A short cross shaft in a robot's wrist takes torque from a mitre gear and passes it to the tilt wheel. Distances run outward from the wrist's middle.

- Mitre gear: bore 17 mm from 20.3 to the hub end at 34, keyway for a 5 x 5 x 12 key centred at 25.5.
- Inner bearing 17 x 35 x 10, from 34 to 44. Outer bearing 12 x 24 x 6, from 57 to 63.
- Tilt wheel: 68 teeth, module 1.5, 20°, from 46 to 56, with its axis 78 mm away.
- Torque: 17 N m rated, 26.5 at peak, reversing all day in grease.
- Play shows at the tool, so the mesh must be close. Tooth flanks can't be ground after hardening.
- The shaft goes in from outside, through the inner bearing's seat and into the mitre gear.
- Yearly need: 24.

Only 13 mm lies between the bearings and the teeth need 10, so a separate pinion with a hub has no room. I turn shaft and pinion as one piece. The 78 mm distance gives 2 x 78 / 1.5 - 68 = 36 teeth.

A close mesh rules out a quench after cutting. I start from quenched and tempered 42CrMo4, grind the seats, and hob the teeth last, so nothing distorts them afterwards. Only 0.005 mm is taken off each tooth. With as much off the wheel's teeth, the mesh has 0.01 mm of play, and jams once the axes lie 0.01 / (2 x tan 20°) = 0.014 mm too close. So each pinion is hobbed to suit its own wheel, on the measured centres. At peak the tooth force is 26.5 / 0.027 = 980 N, about 170 MPa at the root, which this steel bears easily. The flanks decide whether it needs a hard case. Their radii at the pitch line, 9.2 and 17.4 mm, act as one of 6.04, and the force square to them is 980 / cos 20° = 1043 N. That gives 0.418 x √(1043 x 206000 / (10 x 6.04)) = 790 MPa at peak, and 630 at rated torque. Tempered to 300 HB, the steel lasts at about 750 and bears short peaks above that, so it needs no hard case.

Inward from the teeth, a 21 mm shoulder stops the inner bearing. The shaft is 17.01 mm there, for a press, and 16.98 under the mitre gear, so that it slides in. Gear and key are set in retaining compound, because the reversals would work a sliding fit loose. The key seat is open at the end. The key starts there, at 19.5, and its first 0.8 mm stands out of the gear's bore. At rated torque the other 11.2 mm bear 17 / 0.0085 / (11.2 x 2) = 89 MPa. A 12 mm journal carries the outer bearing.

The part in CadQuery (millimetres):

```python
"""Tilt pinion."""

import math
import cadquery as cq

LEAD_IN = 0.5
SLIP = 0.02
TIGHT = 0.01  # bearing seats: k5 on shafts, M6 in housings
WRIST_BACKLASH = 0.005
KEY_WIDTH, KEY_LENGTH, KEY_SUNK = 5, 12, 3  # DIN 6885, B with square ends: depth in the shaft
KEY_SEAT_CORNER = 1.6
KEY_AT = 25.5
SHAFT = 17
MODULE, TEETH = 1.5, 36
GEAR_START, GEAR_END = 46, 56
GEAR_BLANK = 57


def half_tooth(module, teeth, radius, backlash):
    """Half the angle that a 20 degree involute tooth takes at this radius."""
    pressure, pitch_radius = math.radians(20), module * teeth / 2
    here = math.acos(min(1, pitch_radius * math.cos(pressure) / radius))
    return (math.pi * module / 2 - backlash) / (2 * pitch_radius) + math.tan(pressure) - pressure - math.tan(here) + here


def flank(k, radius, side):
    angle = 2 * math.pi * k / TEETH + side * half_tooth(MODULE, TEETH, radius, WRIST_BACKLASH)
    return radius * math.cos(angle), radius * math.sin(angle)


def tooth_gaps():
    """Spur teeth, the first on +x."""
    r = MODULE * TEETH / 2
    root, tip = r - 1.25 * MODULE, r + 1.05 * MODULE
    base = max(r * math.cos(math.radians(20)), root + 0.2 * MODULE)

    gaps = cq.Workplane("XY", origin=(0, 0, GEAR_START)).circle(tip + MODULE).moveTo(*flank(0, base, -1))
    for k in range(TEETH):
        gaps = (
            gaps.threePointArc(flank(k, r, -1), flank(k, tip, -1))
            .lineTo(*flank(k, tip, 1))
            .threePointArc(flank(k, r, 1), flank(k, base, 1))
            .lineTo(*flank(k, root, 1))
            .lineTo(*flank(k + 1, root, -1))
        )
        if k < TEETH - 1:
            gaps = gaps.lineTo(*flank(k + 1, base, -1))
    return gaps.close().extrude(GEAR_END - GEAR_START)


# turned blank, with a lead-in chamfer on each square outer corner
slip_r, seat_r, collar_r = (SHAFT - SLIP) / 2, (SHAFT + TIGHT) / 2, 21 / 2
gear_r, journal_r = GEAR_BLANK / 2, (12 + TIGHT) / 2
blank = (
    cq.Workplane("XZ")
    .polyline([
        (0, 19.5),
        (slip_r - LEAD_IN, 19.5),
        (slip_r, 19.5 + LEAD_IN),
        (slip_r, 34),
        (seat_r, 34),
        (seat_r, 44),
        (collar_r - LEAD_IN, 44),
        (collar_r, 44 + LEAD_IN),
        (collar_r, GEAR_START),
        (gear_r - LEAD_IN, GEAR_START),
        (gear_r, GEAR_START + LEAD_IN),
        (gear_r, GEAR_END - LEAD_IN),
        (gear_r - LEAD_IN, GEAR_END),
        (15 / 2, GEAR_END),
        (15 / 2, 57),
        (journal_r, 57),
        (journal_r, 63 - LEAD_IN),
        (journal_r - LEAD_IN, 63),
        (0, 63),
    ])
    .close()
    .revolve(360, (0, 0, 0), (0, 1, 0))
)

# key seat, open at the end of the shaft
seat_length = KEY_LENGTH + 2 * KEY_SEAT_CORNER
key_seat = (
    cq.Workplane("XY")
    .box(KEY_SUNK + 1, KEY_WIDTH, seat_length, centered=(False, True, True))
    .edges("|X and >Z")
    .fillet(KEY_SEAT_CORNER)
    .translate((SHAFT / 2 - KEY_SUNK, 0, KEY_AT))
)

result = blank.cut(tooth_gaps()).cut(key_seat)
```
